The front cover of a small tracked sprayer gives it its face and keeps rain and twigs off the battery. We need 300 a year and have no steel moulds for large parts.

Datum: x from the machine's middle, y rearward, z from the floor. The cover stands on a flat ABS sill at z = 480, whose rounded front reaches y = −77. Above it, at z = 732, lies the bonnet's edge, with its front at y = 47. Behind, it meets side panels at y = 200, whose inner faces are 450 apart.

Two headlamps fill the corners, x = 68 to 207 on each side and z = 529 to 724; their rims cover 8 mm of the cover's edge all round. Cooling air enters through a louvred grille behind the middle, which is 124 mm wide up to z = 540 and widens to 216 mm at z = 725. Battery leads reach forward to y = −20. Branches brush against it.

This is a doubly curved shell, and sheet steel would need dies. Vacuum forming needs only one raised tool, and ABS takes paint and can be cemented to the ABS sill. The wall is 3 mm, which gives way to a branch and springs back. Forming thins the sheet: the tool has about 0.37 m² of surface on a foot of 0.11 m². In a frame 100 mm wider all round, 0.29 m² of sheet has to cover 0.55 m², so 3 mm sheet would average only 1.6 mm. I start from 6 mm sheet, which averages 3.2 mm.

The front leans back from the sill's line to the bonnet's, about 124 mm in 252 mm of height, and rounds into sides 444 mm apart at the rear, just inside the panels. The shell comes off its tool forward, so the sides narrow toward the front by 5.5 mm in 100.

After forming, a router trims top, bottom and back and cuts three openings. The lamp holes follow the lamps' outline 8 mm inside it, so the rims hide the cut edge. The air opening is a trapezium, 92 mm wide below and 188 mm above, with 8 mm corners; it stays within the grille everywhere.

The lower edge is cut 0.1 mm short for the cement. The upper edge is cut at z = 730, 2 mm below the bonnet's. Over 250 mm of height, ABS grows about 0.7 mm in 30 °C of warming; a gap of 0.1 mm, as at the lower edge, would be 0.6 mm too small, and the cover would press on the bonnet.

CAD program (build123d, mm):

```python
"""Nose."""

import functools
import math
from build123d import *

SKIN = 3
NOSE_BACK = 200
NOSE_Z = (480, 732)
NOSE_DRAFT = 0.055
GLUE_LINE = 0.1
BONNET_GAP = 2  # the ABS grows about 0.7 in 30 °C of warming
NOSE_ROWS = ((465, -78, 221, 258, 4), (535, -64, 221, 244, 3.8), (605, -38, 221, 218, 3.3), (675, 2, 221, 178, 2.8), (745, 60, 221, 120, 2.2))
LAMP = ((68, 529, 10), (72, 620, 170), (125, 692, 120), (196, 724, 22), (207, 620, 200), (200, 529, 30))  # x, z, corner radius
LAMP_RIM = 8
GRILLE_HOLE = ((46, 538, 8), (94, 711, 8), (-94, 711, 8), (-46, 538, 8))
CUT, KEEP = Mode.SUBTRACT, Mode.INTERSECT
LEFT = (1, 0, 0)
REAR = (0, 1, 0)
UP = (0, 0, 1)


def polar(r, degrees):
    return r * math.cos(math.radians(degrees)), r * math.sin(math.radians(degrees))


def contour(points, closed=True):
    """A wire through corners (u, v) or (u, v, radius)."""
    spots, corners, edges = [Vector(*p[:2]) for p in points], [], []
    for k, p in enumerate(points):
        here = spots[k]
        if len(p) < 3 or not p[2]:
            corners.append((here, None, here))
            continue
        a, b = (spots[k - 1] - here).normalized(), (spots[(k + 1) % len(spots)] - here).normalized()
        half = math.acos(a.dot(b)) / 2
        corners.append((here + a * (p[2] / math.tan(half)), here + (a + b).normalized() * (p[2] / math.sin(half) - p[2]), here + b * (p[2] / math.tan(half))))
    for k, (start, middle, end) in enumerate(corners):
        if middle is not None:
            edges.append(Edge.make_three_point_arc(start, middle, end))
        onward = corners[(k + 1) % len(corners)][0]
        if (closed or k + 1 < len(corners)) and (onward - end).length > 1e-6:
            edges.append(Edge.make_line(end, onward))
    return Wire(edges)


def shifted(points, by, closed=True):
    """The same corners moved to the left of their way round, with concentric radii."""
    spots, out = [Vector(*p[:2]) for p in points], []
    for k, p in enumerate(points):
        a, b = (spots[k] - spots[k - 1]).normalized(), (spots[(k + 1) % len(spots)] - spots[k]).normalized()
        if not closed:
            a, b = (b if k == 0 else a), (a if k == len(points) - 1 else b)
        q = spots[k] + Vector(-a.Y - b.Y, a.X + b.X) * (by / (1 + a.dot(b)))
        out.append((q.X, q.Y, p[2] - math.copysign(1, a.cross(b).Z) * by if len(p) > 2 and p[2] else 0))
    return out


def sketch(points, axis="Z", at=0):
    """A face square to the axis; its corners are (y, z), (x, z) or (x, y)."""
    plane = {"X": Plane.YZ.offset(at), "Y": Plane.XZ.offset(-at), "Z": Plane.XY.offset(at)}[axis]
    return plane * Face(contour(points))


def windows(outlines, axis, start, end):
    extrude([sketch(points, axis, start) for points in outlines], end - start, dir={"X": LEFT, "Y": REAR, "Z": UP}[axis], mode=CUT)


def block(x0, x1, y0, y1, z0, z1, r=0, mode=Mode.ADD):
    box = Solid.make_box(x1 - x0, y1 - y0, z1 - z0, Plane((x0, y0, z0)))
    add(box.fillet(r, box.edges()) if r else box, mode=mode)


def plan(front, half, length, fullness, draft=0):
    """Points round the front of a row, from the right side to the left."""
    points = []
    for k in range(9):
        u, v = polar(1, 90 - k * 90 / 8)
        size = (abs(u) ** fullness + abs(v) ** fullness) ** (-1 / fullness)
        back = length * (1 - v * size)
        points.append(((half - draft * length) * u * size + draft * back, front + back))
    return [*[(-x, y) for x, y in points[:0:-1]], *points]


def plan_wire(points, back, draft=0):
    """A row's outline: the rounded front, straight sides and a square back."""
    a, b = Vector(points[0]), Vector(points[-1])
    ways = [Vector(draft, -1) * (Vector(points[1]) - a).length, Vector(draft, 1) * (Vector(points[-2]) - b).length]
    corners = [b, b + Vector(draft, 1) * (back - b.Y), a + Vector(-draft, 1) * (back - a.Y), a]
    return Wire([Edge.make_spline([Vector(p) for p in points], ways, parameters=list(range(len(points))), scale=False), *[Edge.make_line(p, q) for p, q in zip(corners, corners[1:])]])


@functools.cache
def skin(rows, inset, back, draft=0):
    """A solid lofted through the rows, and set in square to its surface."""
    net = [[Vector(x, y, z) for x, y in plan(*row, draft)] for z, *row in rows]
    sections = []
    for i, row in enumerate(net):
        below, above = net[max(i - 1, 0)], net[min(i + 1, len(net) - 1)]
        normals = [(row[min(k + 1, len(row) - 1)] - row[max(k - 1, 0)]).cross(above[k] - below[k]).normalized() for k in range(len(row))]
        drop = sum(n.Z for n in normals) / len(normals)
        moved = [p - (Vector(n.X, n.Y) * ((1 - drop * n.Z) / (1 - n.Z**2)) + Vector(0, 0, drop)) * inset for p, n in zip(row, normals)]
        sections.append(plan_wire(moved, back + inset, draft))
    return Solid.make_loft(sections)


def nose_body(inset):
    return skin(NOSE_ROWS, inset, NOSE_BACK + 20, NOSE_DRAFT)


def sided(points, side):
    return [(side * p[0], *p[1:]) for p in points]


def lamp_outline(inset, side):
    return sided(shifted(LAMP, -inset), side)


def lamp_hole(side, play=0):
    return [(x, z, max(r, 6)) for x, z, r in lamp_outline(LAMP_RIM + play, side)]


with BuildPart() as piece:
    add(nose_body(0))
    block(-300, 300, -200, NOSE_BACK, NOSE_Z[0] + GLUE_LINE, NOSE_Z[1] - BONNET_GAP, mode=KEEP)
    add(nose_body(SKIN), mode=CUT)
    windows([GRILLE_HOLE, lamp_hole(1), lamp_hole(-1)], "Y", -200, NOSE_BACK)

result = piece.part
```
